Rain and dust must be kept out under the front edge of a sliding roof leaf. The bay below has louvres and floor drains: it has to shed rain, not to be tight.

- The leaf's front bar is 25 mm wide and 944 mm long underneath, with a flat underside 14 mm above the frame rail. When the leaf is shut, the bar's front is flush with the rail's.
- The rail's top is 30 mm wide with an open 8.2 mm slot along its middle. Only the 10 mm strip in front of the slot can be sealed on; the rail's front corner has a 1 mm bevel.
- The inner faces of the ball slides stand 474 mm either side of the middle.
- The leaf moves forward off the rail by 500 mm at 50 mm/s, and comes back over the bevel. Friction should stay small, as the drive has only 100 N.
- Sun, rain and frost.
- 20 a year.

The seal has to bridge 14 mm, yet bend easily each time the leaf returns. A thin lip does that; a solid block of rubber would need far more force. EPDM stands sun and frost.

The section is a T, cut from extruded rubber strip. Its foot is 10 mm wide and 2 mm thick, for bonding under the bar. The 2 mm lip hangs from the foot's middle and reaches 14.6 mm down, so it presses onto the rail by 0.6 mm. That is less than the rail's 1 mm bevel, which therefore leads the lip back on.

With the foot's front edge 1 mm behind the leaf's edge, the lip lands 6 mm back, on the solid strip in front of the slot. The length of 936 mm leaves 6 mm to the slide at each end. These two gaps, 14 mm high, stay open: some rain and dust gets in there, and the bay's drains take only the water. The strip should be cut to 944 mm, as long as the bar's underside: that still clears the slides and leaves gaps of only 2 mm, which a bay that need not be tight can bear.

The part in CadQuery (millimetres):

```python
"""Leaf sweep, drawn on end: its length runs along z, x points forward and y up on the vehicle, and y = 0 is the bar's underside."""

import cadquery as cq

BOX_H = 420
FLOOR_Z = 395
RIM_Z = FLOOR_Z + BOX_H
SLIDE_H = 22
SEAT_T = 3
SLIDE_Z = RIM_Z + SEAT_T
SIDE_BAR = (50, 20, 4)
LEAF_BAR_H = 15
SKIN_Z = SLIDE_Z + SLIDE_H + SIDE_BAR[2]
LEAF_Z = SKIN_Z - LEAF_BAR_H
SWEEP_L = 936
SWEEP_W = 10
SWEEP_T = 2
SWEEP_PRESS = 0.6


def mirrored(half):
    return half + [(-x, y) for x, y in half[::-1]]


outline = mirrored([
    (SWEEP_T / 2, RIM_Z - LEAF_Z - SWEEP_PRESS),
    (SWEEP_T / 2, -SWEEP_T),
    (SWEEP_W / 2, -SWEEP_T),
    (SWEEP_W / 2, 0),
])

result = cq.Workplane("XY").polyline(outline).close().extrude(SWEEP_L)
```
